Two lengthwise beams carry the load deck of a warehouse robot. Each takes half of 1,200 kg. At worst that is 2,950 N at each end, 400 mm from the beam's middle.

Interfaces, from the beam's middle and its centre line:
- It rests on two steel posts at ±180 mm, each with one upright M10 thread in its cap. Screws (16 mm heads) go in from above, through openings in the deck. Deck and base are both weldments, so allow for scatter.
- The deck's 6 mm plate is welded on top, its underside 40 mm above the post caps.
- Lift-out hatches rest on its top; their edges lie 8 mm inboard of the centre line. The ribs under them end 32 mm inboard.
- Cross ribs are welded to its inboard side at ±356 mm.
- Free room: 43 mm outboard, and 442 mm each way along.

Quantity: 400 a year.

The end loads lie 220 mm beyond the posts, so the worst bending is 2,950 x 220 = 650 N m, right where the screw holes are. A 60 x 40 x 3 rectangular tube in S355, laid flat, fills the 40 mm under the deck. Less its holes, it has a section modulus of about 4,700 mm³, so it sees about 140 MPa even without the deck plate's help.

Laid flat, the tube reaches 30 mm inboard. Less its 6 mm corner radius, that gives the hatches a flat ledge of 16 mm to lie on, and it still clears their ribs by 2 mm.

It is sawn to 860 mm, which supports the deck nearly to its ends. At each post a 22 mm hole in the upper wall lets the screw's head through, and the screw clamps the lower wall only, so the tube isn't crushed. The lower hole is 12 mm for M10, to take up scatter. Both are drilled after welding.

CAD program (CadQuery, mm):

```python
"""Deck beam. Lies along x on the deck supports; the screws reach its lower wall through the upper one."""

import cadquery as cq

SIDES = (-1, 1)
TUBE_R = 6
PIVOT_X = 180
BEAM_L, BEAM_W, BEAM_H, BEAM_WALL, BEAM_Y = 860, 60, 40, 3, 205
BEAM_HOLE, BEAM_ACCESS = 12, 22  # M10, with room for two weldments' scatter
SUPPORTS = [(t * PIVOT_X, s * BEAM_Y) for t in SIDES for s in SIDES]  # the four posts, from the robot's middle; each beam lies on two


def rounded_bar(length, w, h, radius):
    return cq.Workplane("XY").box(length, w, h).edges("|X").fillet(radius)


def tube(length, w, h, wall, radius):
    bore = rounded_bar(length, w - 2 * wall, h - 2 * wall, radius - wall)
    return rounded_bar(length, w, h, radius).cut(bore)


stations = [(x, 0) for x, y in SUPPORTS if y > 0]
beam = (
    tube(BEAM_L, BEAM_W, BEAM_H, BEAM_WALL, TUBE_R)
    .faces(">Z").workplane(origin=(0, 0, 0))
    .pushPoints(stations).circle(BEAM_ACCESS / 2).cutBlind(-BEAM_WALL)
    .faces("<Z").workplane(origin=(0, 0, 0))
    .pushPoints(stations).circle(BEAM_HOLE / 2).cutBlind(-BEAM_WALL)
)

result = beam
```
